This is the driven end of a paper roller; 60 a year. Zero is the end face of the roller's steel tube, 50 mm outside and 40 mm bore, and positions count outward.

- The lid of the belt case surrounds the roller's end with a slot of 26 mm radius, from -1 to 3 mm.
- A timing pulley with a 20 mm bore sits from 6 to 32 mm, on a 6 x 6 x 16 mm parallel key.
- A 6003 bearing, 17 mm bore and 10 mm wide, sits from 32 to 42 mm.

Torque is 12 N m, 36 at peak. The belt then pulls upward with 1.9 kN at 17 mm. Paper presses this end of the roller down with up to 1.1 kN. The roller turns at up to 300 rpm in either direction. The journal has to run true with the tube and stay fixed in it for life.

Everything here is round and concentric, so I turn it from S355 bar, which welds well to the tube. A plug 39.7 mm in diameter and 40 mm long guides it into the bore. Its 0.3 mm of play lets it sit 0.15 mm off the middle, and the weld pulls it too. So the pulley's and the bearing's seats are first turned 1 mm oversize, and finished after welding, true to the tube's outside. A 50 mm collar, 4 mm thick, carries on the tube's outside, takes the weld and leaves 1 mm to the lid's slot. The weld lies inside that slot and has to be dressed flush, and a square edge would keep little of it. So the collar has a 2 mm bevel at 45 degrees on the tube's side. The weld fills it, and stays 2 mm deep all round after dressing.

A 28 mm step from 4 to 6 mm stops the pulley and holds it 2 mm off the collar. The pulley's seat is 19.98 mm, and the bearing's 17.012 mm for a light press fit.

The keyway is milled 3.5 mm deep, from 10 to 26 mm. The paper's load opposes the belt, so the belt alone is the worst case. Its 1.9 kN acts 20 mm from the bearing's middle, which makes 38 N m. Counting only a 16.5 mm round under the keyway, that is 86 MPa in bending, with 41 MPa of shear from the peak torque. The journal is chromed together with the welded roller, with both seats and the keyway masked: 0.02 mm of chrome would bring the pulley's seat to 20.02 mm, too big for its bore.

The part in build123d (millimetres):

```python
"""Drive journal."""

import math
from collections import namedtuple
from build123d import *

SEAT = 0.02  # play of a pilot or a shaft in its bore
M5_OVER = 0.012
LEAD = 0.5  # lead-in chamfer
Bearing = namedtuple("Bearing", "bore d w ring")
B6003 = Bearing(17, 35, 10, 22.8)
FENCE_Y, TABLE_W, BAR_T = -400, 1600, 16
RIBS_END = FENCE_Y - TABLE_W
TABLE_EDGE = RIBS_END - BAR_T
ROLLER_D = 50
ROLLER_WALL = 5
ROLLER_Y = (FENCE_Y + 1, TABLE_EDGE + 8)
PLUG_L, COLLAR_L = 40, 4
WELD_BEVEL = 2  # holds the weld to the tube, which is dressed flush
CASE_BACK = -354
CASE_PLATE_T = 15
CASE_JOINT = CASE_BACK - CASE_PLATE_T
PULLEY_W = 22
PULLEY_BORE = 20
PULLEY_Y = -371
KEY_W, KEY_L, KEY_SUNK = 6, 16, 3.5  # DIN 6885 key
KEY_Z = PULLEY_Y - PULLEY_W / 2 - ROLLER_Y[0] + 1
POCKET_DEPTH = 12


def outline(*points):
    """A face through corners (x, y) or (x, y, radius)."""
    edges, tips = [], []
    for before, corner, after in zip(points[-1:] + points, points, points[1:] + points):
        at = Vector(corner[:2])
        if len(corner) == 2:
            tips.append((at, at))
            continue
        u, v = ((Vector(p[:2]) - at).normalized() for p in (before, after))
        half = math.radians(u.get_angle(v)) / 2
        tips.append((at + u * (corner[2] / math.tan(half)), at + v * (corner[2] / math.tan(half))))
        edges.append(Edge.make_three_point_arc(tips[-1][0], at + (u + v).normalized() * (corner[2] / math.sin(half) - corner[2]), tips[-1][1]))
    edges += [Edge.make_line(a[1], b[0]) for a, b in zip(tips, tips[1:] + tips) if (a[1] - b[0]).length > 1e-6]
    face = Face(Wire.combine(edges)[0])
    return face if face.normal_at().Z > 0 else -face


def half_section(*points):
    """What a turned piece is revolved from: corners as (diameter, z)."""
    return Plane.XZ * outline(*[(d / 2, z) for d, z in points])


def journal_section(*steps):
    """A plug for the roller's tube, a collar bevelled for its weld, then steps (diameter, end) out to the 6003 bearing's seat."""
    plug = ROLLER_D - 2 * ROLLER_WALL - 0.3
    points, start = [(plug - 2, -PLUG_L), (plug, 1 - PLUG_L), (plug, 0), (ROLLER_D - 2 * WELD_BEVEL, 0), (ROLLER_D, WELD_BEVEL), (ROLLER_D, COLLAR_L)], COLLAR_L
    for d, end in steps:
        points, start = points + [(d, start), (d, end)], end
    seat = B6003.bore + M5_OVER
    return points + [(seat, start), (seat, start + B6003.w - LEAD), (seat - 2 * LEAD, start + B6003.w)]


def drive_journal_section():
    return journal_section((28, PULLEY_Y - PULLEY_W - ROLLER_Y[0]), (PULLEY_BORE - SEAT, CASE_JOINT + POCKET_DEPTH - B6003.w - ROLLER_Y[0]))


section = drive_journal_section()
with BuildPart() as part:
    revolve(half_section((0, -PLUG_L), *section, (0, section[-1][1])), Axis.Z)
    with BuildSketch(Plane.YZ.offset(PULLEY_BORE / 2 - KEY_SUNK)):
        with Locations((0, KEY_Z)):
            SlotOverall(KEY_L, KEY_W, rotation=90)
    extrude(amount=KEY_W, mode=Mode.SUBTRACT)

result = part.part
```
